- Contact under a robot vacuum, on which a dock's sprung pin lands to charge it.
- Datum: the contact's centre on the chassis's underside, y fore and aft.
- Chassis: a 3 mm thick ABS floor with two slots, 6.4 × 1.2 mm, centred on y ±8.6 mm. It is 10 mm above the room's floor.
- The dock's pin presses upward and may land several millimetres off centre. It slides as the robot drives on.
- A wire is soldered to the contact inside the chassis.
- 19 V, less than 1 A.
- Household dust and damp mopped floors, for years.
- 200,000 needed a year.

The dock's pin needs a smooth, wide landing that stays clean. I stamp it from 0.4 mm brass strip, which conducts, bends and solders well, and plate it with nickel against tarnish and rubbing. The face is 13 mm wide and 14 mm long, so a pin may miss the centre by 6 mm sideways.

No screw or rivet may stand in the pin's way. Instead, a 6 mm wide tab at each end turns up through its slot, with an inside radius of 0.5 mm, and is folded inward over the 3 mm floor. Each folded end is 3.6 mm long, which leaves a 10.8 mm gap between them. The pin's push then goes straight into the floor, and the tabs only keep the plate from dropping. One of them also takes the wire. Outside, the contact stands just its own 0.4 mm below the chassis, so it hardly costs ground clearance.

The model, in FreeCAD:

```python
"""Charging plate."""

import FreeCAD as App
import Part
from FreeCAD import Vector

WALL = 3
PLATE_SIZE = (13, 18)
PLATE_T = 0.4
PLATE_TAB = 6
ALONG_X = Vector(1, 0, 0)
ALONG_Z = Vector(0, 0, 1)


def span(x0, x1, y0, y1, z0, z1, r=0, along=ALONG_Z):
    """A box between levels, its edges along an axis rounded."""
    box = Part.makeBox(x1 - x0, y1 - y0, z1 - z0, Vector(x0, y0, z0))
    if r:
        edges = [e for e in box.Edges if abs(e.tangentAt(e.FirstParameter).dot(along)) > 0.99]
        box = box.makeFillet(r, edges)
    return box


PLATE_BEND, PLATE_FOLD, PLATE_FACE = 0.5, 3.6, PLATE_SIZE[1] - 4  # inside radius; the tab's length over the floor; the face between the tabs


def staple(high, gap):
    """The charging plate: its tabs are a closed loop of a height, less a gap."""
    half = PLATE_SIZE[1] / 2
    tab = PLATE_TAB / 2
    outside = span(-tab, tab, -half, half, -PLATE_T, high + PLATE_T, PLATE_BEND + PLATE_T, ALONG_X)
    inside = span(-tab - 1, tab + 1, -half + PLATE_T, half - PLATE_T, 0, high, PLATE_BEND, ALONG_X)
    loop = outside.cut(inside).cut(gap)
    face = span(-PLATE_SIZE[0] / 2, PLATE_SIZE[0] / 2, -PLATE_FACE / 2, PLATE_FACE / 2, -PLATE_T, 0, 1)
    return loop.fuse(face).removeSplitter()


def make_charging_plate():
    """z = 0 lies against the chassis; the tabs go up through its floor and are folded inward."""
    gap = PLATE_SIZE[1] / 2 - PLATE_FOLD
    return staple(WALL, span(-PLATE_TAB, PLATE_TAB, -gap, gap, WALL - 1, WALL + 1))


result = make_charging_plate()
Part.show(result)
```
